When a robot's lift is up, the hole in its cabinet's roof stands open. Dust and splashes must still stay out, to IP54. Sizes are from the lift's axis, x to the rear; depths are from the roof sheet's underside, to which this part is welded.
- Roof opening: x -133 to 281, y ±133.
- The arm's mounting plate and its rubber edge sink to a depth of 36 through it.
- The lift's guide plate rises to a depth of 66.
- Beneath the opening stand the lift's motor, up to a depth of 58, and its mast, up to 61.
- Two things slide through: a column, 200 square with 16 mm corners, on the axis; and a cable duct, 25 x 50 with 5 mm corners, centred at x 255, y 62.
- Each has a stick-on wiper, 8 wide and 5 high, which needs a flat seat round it.
- One per robot, 150 a year.

The answer is a pan under the opening, with only column and duct passing through its floor. It is laser-cut from 2 mm DC01, its four sides are folded up, and the corners are welded shut so that it holds water. Above its bend each wall is 2.8 mm longer at both ends than the bend itself, which leaves 0.3 mm to weld up each corner. Walls only as long as their bends would leave 4.2 mm, too wide to weld tight in 2 mm sheet. The small hole at the foot of each corner is filled with weld too.

The depth has limits on both sides. The rubber edge comes down to 36 and the wipers stand 5 mm over the floor, while the motor's top stands at 58 and the guide plate comes up to 66. A pan 50 deep leaves 7 mm over the wipers and 8 mm under the floor.

Outside it measures 450 x 300, from x -150 to 300, so its walls stand clear of the opening all round and the sinking plate can't catch them.

The two cut-outs leave 3 mm round column and duct. The sheet never rubs, and 5 mm of each wiper's width still lies on the floor.

The part in CadQuery (millimetres):

```python
"""Hood well. Shuts the hood under the arm plate at every height: only column and riser pass through its floor, each in a wiper. Its corners are welded shut.
z = 0 is the underside of its floor, 50 below the roof sheet's underside, and z points up. The riser is the cable duct"""

import math
import cadquery as cq

SHEET, BEND = 2, 2
WELD_GAP = 0.2
WELL_FRONT, WELL_REAR, WELL_W, WELL_H, WELL_PLAY = -150, 300, 300, 50, 3  # the pan under the hood's opening
COLUMN = 200
COLUMN_R = 16
RISER = (25, 50, 3, 5)
RISER_X = 255
RISER_Y = 62
X, Y, Z = cq.Vector(1, 0, 0), cq.Vector(0, 1, 0), cq.Vector(0, 0, 1)


def slab(x0, x1, y0, y1, z0, z1):
    return cq.Workplane(origin=(x0, y0, z0)).box(x1 - x0, y1 - y0, z1 - z0, centered=False)


def fold(start, out, toward, width, t=SHEET, r=BEND):
    """A square bend at a sheet's edge. start: on the face inside the bend, where it begins, midway along it."""
    s = math.sqrt(0.5)
    return (
        cq.Workplane(cq.Plane(start, out, out.cross(toward)))
        .moveTo(0, 0)
        .threePointArc((r * s, r - r * s), (r, r))
        .lineTo(r + t, r)
        .threePointArc(((r + t) * s, r - (r + t) * s), (0, -t))
        .close()
        .extrude(width / 2, both=True)
    )


TURN = SHEET + BEND  # from a bent sheet's outside to where its bend begins


def riser_opening(play=0):
    return (
        cq.Workplane(origin=(RISER_X, RISER_Y, 0))
        .rect(RISER[0] + 2 * play, RISER[1] + 2 * play)
        .extrude(SHEET)
        .edges("|Z")
        .fillet(RISER[3] + play)
    )


def column_opening(play=0):
    return (
        cq.Workplane()
        .rect(COLUMN + 2 * play, COLUMN + 2 * play)
        .extrude(SHEET)
        .edges("|Z")
        .fillet(COLUMN_R + play)
    )


x0, x1, y = WELL_FRONT + TURN, WELL_REAR - TURN, WELL_W / 2 - TURN
end = SHEET + WELD_GAP  # from the pan's outside to where a wall ends
pan = slab(x0, x1, -y, y, 0, SHEET)
for side, x in ((-1, x0), (1, x1)):
    pan = pan.union(fold((x, 0, SHEET), X * side, Z, 2 * y - SHEET))
    pan = pan.union(fold(((x0 + x1) / 2, side * y, SHEET), Y * side, Z, x1 - x0 - SHEET))
# the walls are longer than their bends, so that their edges can be welded
for wall in (WELL_FRONT, WELL_REAR - SHEET):
    pan = pan.union(slab(wall, wall + SHEET, end - WELL_W / 2, WELL_W / 2 - end, TURN, WELL_H))
for wall in (-WELL_W / 2, WELL_W / 2 - SHEET):
    pan = pan.union(slab(WELL_FRONT + end, WELL_REAR - end, wall, wall + SHEET, TURN, WELL_H))
for opening in (column_opening, riser_opening):
    pan = pan.cut(opening(WELL_PLAY))

result = pan
```
